- Last gear of a robot's wheel drive; it turns the axle at 62 rpm.
- Driven by a nylon pinion: 12 teeth, module 0.5, 20 degrees, profile shift +0.3, axis 21 mm away.
- Torque on the axle: 0.17 N m running, 0.6 N m at worst.
- Datum: the thrust face of the gearcase, a ring of 10 outside and 6.5 inside. Distances run inward from it.
- Pinion teeth reach from -0.3 to 6.4. The pinion's own large gear, tip radius 12.35, fills 6.4 to 9.4.
- Inner bearing face at 13.9.
- Axle: knurled seat of 6.1 mean diameter, from 0.4 to 12.9.
- Gearcase wall at radius 19.3; behind the thrust ring it lies 0.5 further back.
- Greased, closed case, room temperature.
- 200,000 a year, two per robot.

A distance of 21 mm to a 12-tooth pinion leaves 72 teeth, with a shift of -0.3 to match. Acetal runs well on the nylon pinion and moulds to shape without cutting.

At 0.6 N m the tooth force is 0.6 / 0.018 = 33 N. Over a face 5 wide, with a form factor of 0.4, that is about 33 MPa, which acetal stands for short peaks.

The gear must also stay square on the axle. A hub of 10 diameter makes it 13.5 long and fills the space between the two end faces but for 0.4 of play. It passes the neighbouring large gear with 3.6 to spare.

A recess of 30 diameter leaves a 2.2 web and a rim of about the same thickness, so the gear cools evenly and stays round. Six ribs stiffen the web. The bore is 6.02 at its waist and opens toward both ends, so cores can enter from each side.

CAD program (build123d, mm):

```python
"""Axle gear. z = 0 is the inner face of the teeth, and z points outward: the gearcase's thrust face lies at z = 5.2."""

from math import acos, cos, degrees, pi, radians, sin, sqrt, tan
from build123d import *

ADD = Mode.ADD
CUT = Mode.SUBTRACT


def step(start, length, angle):
    return start[0] + length * cos(radians(angle)), start[1] + length * sin(radians(angle))


RIB_DRAFT = 0.6
LAND = 2.8
MODULE, SHIFT, BACKLASH = 0.5, 0.3, 0.05
AXLE_TEETH = 72
FIRST_X = 74.2
AXLE_GEAR_X = 82.7
AXLE_GEAR_W, AXLE_GEAR_WAIST, GEAR_HUB_D = 5, -2, 10
GEAR_SEAT_D = 6.1


def disc(d, x=0, y=0):
    return discs(d, [(x, y)])


def discs(d, points):
    with BuildSketch() as sketch:
        with Locations(*points):
            Circle(d / 2)
    return sketch.sketch


def rect(x0, x1, y0, y1, r=0):
    return poly([(x0, y0), (x1, y0), (x1, y1), (x0, y1)], r)


def poly(points, r=0):
    """A polygon with corner radius r; a third number gives one corner its own."""
    turn = sum(a[0] * b[1] - b[0] * a[1] for a, b in zip(points, points[1:] + points[:1]))
    with BuildSketch() as sketch:
        Polygon(*[p[:2] for p in (points if turn > 0 else points[::-1])], align=None)
        for p in points:
            if radius := p[2] if len(p) > 2 else r:
                fillet(sketch.vertices().sort_by_distance((p[0], p[1], 0))[0], radius)
    return sketch.sketch


def placed(sketch, places):
    return Sketch([face for place in places for face in (place * sketch).faces()])


def around(sketch, count, start=0):
    return placed(sketch, [Rot(0, 0, start + 360 * k / count) for k in range(count)])


def prism(sketch, z0, z1, draft=0):
    """The sketch at height z0, drawn up or down to z1, and narrower there by the draft."""
    way = Vector(0, 0, 1 if z1 > z0 else -1)
    with BuildPart():
        solids = extrude(Pos(0, 0, z0) * sketch, amount=abs(z1 - z0), dir=way, mode=Mode.PRIVATE).solids()
    if draft:
        walls = lambda solid: [face for face in solid.faces() if abs(face.normal_at().Z) < 0.5]
        solids = [solid.draft(walls(solid), Plane((0, 0, z0), z_dir=way), draft) for solid in solids]
    return Part(solids)


def rise(sketch, z0, z1, draft=0, mode=ADD):
    add(prism(sketch, z0, z1, draft).solids(), mode=mode)


def sink(sketch, z0, z1, draft=0):
    rise(sketch, z0, z1, draft, CUT)


def turned(sketch):
    """A half section in (r, z), revolved about z."""
    with BuildPart() as part:
        revolve(Plane.XZ * sketch, Axis.Z)
    return part.part


def teeth(count, shift):
    """Involute teeth, 20 degrees; one tooth lies on +x."""
    pitch = MODULE * count / 2
    base, tip, root = pitch * cos(radians(20)), pitch + MODULE * (1 + shift), pitch - MODULE * (1.25 - shift)
    involute = lambda r: sqrt(max(r * r / base ** 2 - 1, 0)) - acos(min(base / r, 1))
    half = lambda r: degrees((pi / 2 + 2 * shift * tan(radians(20))) / count - BACKLASH / (2 * pitch) + involute(pitch) - involute(r))
    flank = lambda r, side, n=0: step((0, 0), r, 360 * n / count + side * half(r))
    with BuildLine() as tooth:
        ThreePointArc(flank(root, -1), flank((root + tip) / 2, -1), flank(tip, -1))
        Line(flank(tip, -1), flank(tip, 1))
        ThreePointArc(flank(tip, 1), flank((root + tip) / 2, 1), flank(root, 1))
        Line(flank(root, 1), flank(root, -1, 1))
    return Sketch([Face(Wire([edge.rotate(Axis.Z, 360 * k / count) for k in range(count) for edge in tooth.edges()]))])


def bore(d, points, mouth, end, length=LAND):
    """A bore that fits on a land at its far end, and is drafted from there to its mouth."""
    land = end + (length if mouth > end else -length)
    hole = turned(poly([(0, mouth), (d / 2 + abs(land - mouth) * tan(radians(RIB_DRAFT)), mouth), (d / 2, land), (d / 2, end), (0, end)]))
    add([Pos(*point) * hole for point in points], mode=CUT)


with BuildPart() as gear:
    extrude(teeth(AXLE_TEETH, -SHIFT), amount=AXLE_GEAR_W)
    sink(disc(30), 0, 2.8)
    rise(disc(GEAR_HUB_D), AXLE_GEAR_W, FIRST_X - AXLE_GEAR_X, RIB_DRAFT)
    rise(around(rect(4, 15.5, -0.6, 0.6), 6), 2.8, 0.5)
    for mouth, way in ((FIRST_X - AXLE_GEAR_X, 1), (AXLE_GEAR_W, -1)):
        bore(GEAR_SEAT_D - 0.08, [(0, 0)], mouth, AXLE_GEAR_WAIST + way * LAND / 2)

result = gear.part
```
